Four wheel drives on a small robot car each need a bracket that ties a gearbox to a 3 mm wooden deck, 8,000 a year, and one design must suit both sides of the car. Heights are from the deck's top: the gearbox's flat inboard face has two M3 clearance holes, one above the other, at 3.25 and 20.75. The deck has two 3.1 holes for M3, 9 apart along the car, centred on the line of those bolts and 2.5 inboard of the gearbox's face. The wheel's middle plane is 35.9 outboard of that face and carries up to 4.7 N when the car stands on two wheels, and up to 3.7 N sideways at the floor, 21.5 below the deck's top; the motor stalls at 0.08 N m. Use is indoors and dry.

The wheel's load acts 35.9 + 2.5 = 38.4 from the bracket's middle: 4.7 N x 38.4 = 180 N mm. The sideways 3.7 N acts 24.8 below the lower bolt hole and adds 92. The section there has a modulus of about 46 mm³, so the stress is 6 MPa. Strength doesn't set the size; the threads do.

Two M3 threads rise into the foot from under the deck. In 5 thick bar they leave 1.0 of metal on each side, and in 15 of width 1.5 outside them and 1.4 to the bolt hole. They are 6.5 deep in holes drilled to 8.5.

The block is 6061-T6 flat bar, sawn to 24, with its foot faced square because that face sets the wheel upright. The bolt holes are 3.2 and go straight through. The shape is symmetrical, so the same block fits every corner.

The part in CadQuery (millimetres):

```python
"""Motor bracket."""

import cadquery as cq

M3_HOLE = 3.2
M3_TAP_DRILL = 2.5
AXLE_RISE = 12
BOLT_PITCH = 17.5
BRACKET_T, BRACKET_W, BRACKET_H = 5, 15, 2 * AXLE_RISE
BRACKET_PITCH, BRACKET_THREAD, BRACKET_DRILL = 9, 6.5, 8.5

bolts = (
    cq.Workplane("YZ")
    .pushPoints([(0, AXLE_RISE - BOLT_PITCH / 2), (0, AXLE_RISE + BOLT_PITCH / 2)])
    .circle(M3_HOLE / 2)
    .extrude(BRACKET_T, both=True)
)

# M3 from under the deck
deck_holes = cq.Workplane("XY").pushPoints([(0, -BRACKET_PITCH / 2), (0, BRACKET_PITCH / 2)])
threads = deck_holes.circle(3 / 2).extrude(BRACKET_THREAD)
drills = deck_holes.circle(M3_TAP_DRILL / 2).extrude(BRACKET_DRILL)

bracket = (
    cq.Workplane("XY")
    .box(BRACKET_T, BRACKET_W, BRACKET_H, centered=(True, True, False))
    .cut(bolts)
    .cut(threads)
    .cut(drills)
)

result = bracket
```
